Each arm of a six-rotor drone has a fixed inboard length between hub and folding hinge. Distances run outward from the hub's centre.

- The hub grips it in two rings, 10 mm wide and bored 38.3 mm, centred at 110 and 172 mm. It may start at 100 mm.
- An M4 key screw enters from above at 110 mm and stops it turning or sliding.
- The hinge sleeve, also bored 38.3 mm, takes it from 367 mm to a floor at 416 mm. There it is bonded, and locked by a 4 mm blind rivet at 379 mm, from the right as one looks outward from the hub.
- The rotor, at 815 mm, lifts with up to 159 N. This piece may let it rise by no more than 6 mm.
- Two 4.5 mm power leads and a signal lead run inside.
- Spray and fertiliser reach it.
- 1,200 a year.

Both bores suit 38.1 mm drawn tube, so only wall, length and holes are open.

Stiffness sets the wall. Taken as resting in the two rings, and as rigid from the hinge sleeve's mouth on, a 1.6 mm wall in aluminium lets the rotor rise by 5.1 mm at 159 N; 1.2 mm would let it rise by 6.5 mm. Strength is no issue: 159 × 0.638 = 101 N m gives 63 MPa, and 6061-T6 yields at about 240.

The tube is sawn to 316 mm, from 100 mm to the sleeve's floor, then drilled in a jig and anodised. On a square end the leads could chafe through at 100 mm, so that edge is chamfered by 0.5 mm on the inside, and both holes are deburred, before anodising. The key hole is 4.2 mm, through the top wall only, 10 mm from the inner end, where the bending has died away. The rivet hole is 4.1 mm and lies on the side, at the height where upward bending puts no stress in the wall.

The model, in CadQuery:

```python
"""Inner tube. z runs outward from its inner end, which lies 100 mm from the hub's centre; -x is up."""

import cadquery as cq

HINGE_R = 421
LEAD = 0.5  # chamfer where the leads enter
SEAT_RS = (110, 172)
TUBE_D = 38.1
INNER_WALL = 1.6
TUBE_START, KEY_HOLE = 100, 4.2
RIVET_X = 42
RIVET_HOLE = 4.1
SLEEVE_FLOOR = 5


def tube(d, wall, length):
    return cq.Workplane("XY").circle(d / 2).circle(d / 2 - wall).extrude(length)


INNER_L = HINGE_R - SLEEVE_FLOOR - TUBE_START
KEY_AT, INNER_RIVET_AT = SEAT_RS[0] - TUBE_START, HINGE_R - RIVET_X - TUBE_START  # along each tube

arm = (
    tube(TUBE_D, INNER_WALL, INNER_L)
    .faces("<Z")
    .edges(cq.selectors.RadiusNthSelector(0))
    .chamfer(LEAD)  # spares the leads' insulation
)
key_hole = (  # for the key screw
    cq.Workplane("YZ", origin=(0, 0, KEY_AT)).circle(KEY_HOLE / 2).extrude(-TUBE_D)
)
rivet_hole = cq.Workplane("XZ", origin=(0, 0, INNER_RIVET_AT)).circle(RIVET_HOLE / 2).extrude(TUBE_D)

result = arm.cut(key_hole).cut(rivet_hole)
```
